- Joins three spokes to the drive axle of a toy vehicle's wheel. Two hubs sit side by side, 8 mm apart along the axle.
- Datum: the hub's centre, z along the drive axle.
- Drive axle: cross-shaped, 4.8 mm across with 1.8 mm arms, passing right through. One arm lines up with a spoke.
- Spokes: the same section, at 0, 120 and 240 degrees, in the plane z = 0. Their inner ends lie 4.1 mm from the axis.
- Room: z = ±4. A plate crosses one spoke at 12.05 mm from the axis.
- Torque: 0.14 N m working. One hub may take the full 0.4 N m of a stall.
- Spokes and axle push in by hand and hold by friction.
- 80,000 a year.

The torque goes in through one cross hole and out through three. At a stall each arm sees 400 / 3 = 133 N mm, which the spoke passes on as a couple of about 26 N over its seat. I use nearly all the radial room: the arms end at 11.9 mm and hold 7.8 mm of spoke. They are 7.2 mm round, which leaves walls of about 1.2 mm.

The barrel is 9 mm across. Between the drive axle's tip and a spoke's seat 1.6 mm of plastic remains. Its cross hole has tapered lead-ins, because the axle has to line up with two hubs.

Three radial holes would normally need three side cores. Instead, windows on alternate faces of each arm let fingers on the two mould plates interlock and form the holes. The piece is injection moulded in ABS, which keeps the cross holes' size.

The part in CadQuery (millimetres):

```python
"""Spoke hub."""

from math import radians, tan
import cadquery as cq

PITCH = 8
PLAY = 0.1  # each element is this much short of its room at each face
BEAM_T = PITCH - 2 * PLAY
AXLE_D, AXLE_ARM = 4.8, 1.8
AXLE_PLAY, LAND_L, LAND_W = 0.06, 1, 0.8  # a cross hole clears its axle all round, but for two opposite lands
HAND_GRIP = 0.03
ARM_D = 7.2  # round arms of connectors
HUB_D = 9
ARM_FLOOR, ARM_END = PITCH / 2, 1.5 * PITCH - PLAY
KNUCKLE_SLANT = 0.15
KNUCKLES = [ARM_FLOOR + k * (ARM_END - ARM_FLOOR) / 3 for k in range(4)]  # ends of the windows that let the mould plates form the spokes' cross holes
DRAFT = 0.6
SLOPE = tan(radians(DRAFT))


def drafted_round(d, z0, z1, draft=DRAFT):
    """A round of diameter d at z0 that narrows toward z1."""
    height = abs(z1 - z0)
    return cq.Solid.makeCone(
        d / 2, d / 2 - height * tan(radians(draft)), height, cq.Vector(0, 0, z0), cq.Vector(0, 0, z1 - z0)
    )


def axle_hole(plane, length, short_at=None):
    """Cross hole from the plane up. Two lands pinch the arms that lie along the plane's x: all along in a thin sleeve, and only about short_at in a stiff hub."""
    start, land = (0, length) if short_at is None else (short_at - LAND_L / 2, LAND_L)
    width = AXLE_ARM + AXLE_PLAY
    cross = (
        cq.Workplane(plane).rect(AXLE_D + 1, width).extrude(length)
        .union(cq.Workplane(plane).rect(width, AXLE_D + 1).extrude(length))
        .intersect(cq.Workplane(plane).circle((AXLE_D + AXLE_PLAY) / 2).extrude(length))
    )
    lands = (
        cq.Workplane(plane).workplane(offset=start).rect(AXLE_D + 1, LAND_W).extrude(land)
        .cut(cq.Workplane(plane).circle((AXLE_D - HAND_GRIP) / 2).extrude(length))
    )
    return cross.cut(lands)


def barrel(d):
    end = d / 2 - SLOPE * BEAM_T / 2
    return (
        cq.Workplane("XZ")
        .polyline([(0, -BEAM_T / 2), (end, -BEAM_T / 2), (d / 2, 0), (end, BEAM_T / 2), (0, BEAM_T / 2)])
        .close()
        .revolve(360, (0, 0, 0), (0, 1, 0))
    )


def knuckle_windows():
    """A cross hole along x is formed by the mould plates themselves, through three windows on alternate sides."""
    half, top, sill = (AXLE_D - HAND_GRIP) / 2, PITCH / 2, 1.9
    walls = (  # the side walls stay
        cq.Workplane("YZ")
        .polyline([(half, 0), (half + 0.07, -sill), (top + 1, -sill), (top + 1, sill), (half + 0.07, sill)])
        .close()
        .extrude(2 * PITCH)
        .mirror("XZ", union=True)
    )
    windows = cq.Workplane("XY")
    for start, end, way in zip(KNUCKLES, KNUCKLES[1:], (1, -1, 1)):
        corners = [(start, 0), (end, 0), (end + KNUCKLE_SLANT, way * top), (start - KNUCKLE_SLANT, way * top)]
        window = cq.Workplane("XZ").polyline(corners).close().extrude(top, both=True).cut(walls)
        windows.add(window.solids())
    return windows


def socket_arms(angles, hub_d):
    """A barrel along z with round arms, each with a blind cross hole one module deep."""
    arm = (
        cq.Workplane("XZ")
        .polyline([(0.5, 0), (0.5, ARM_D / 2), (ARM_END - 0.1, ARM_D / 2), (ARM_END, 0)])
        .close()
        .revolve(360, (0, 0, 0), (1, 0, 0))
    )
    socket = axle_hole(cq.Plane.named("YZ", (ARM_FLOOR, 0, 0)), PITCH)
    windows = knuckle_windows()

    body = barrel(hub_d)
    for angle in angles:
        body = body.union(arm.rotate((0, 0, 0), (0, 0, 1), angle))
    for tool in (socket, windows):
        for angle in angles:
            body = body.cut(tool.rotate((0, 0, 0), (0, 0, 1), angle))
    return body


HUB_ARMS = (0, 120, 240)

part = socket_arms(HUB_ARMS, HUB_D)
part = part.cut(axle_hole(cq.Plane.named("XY", (0, 0, -BEAM_T / 2)), BEAM_T, BEAM_T / 2))  # keyed to the drive axle
for way in (-1, 1):  # lead-in
    part = part.cut(drafted_round(AXLE_D + 0.6, way * BEAM_T / 2, way * (BEAM_T / 2 - 1), 10))

result = part
```
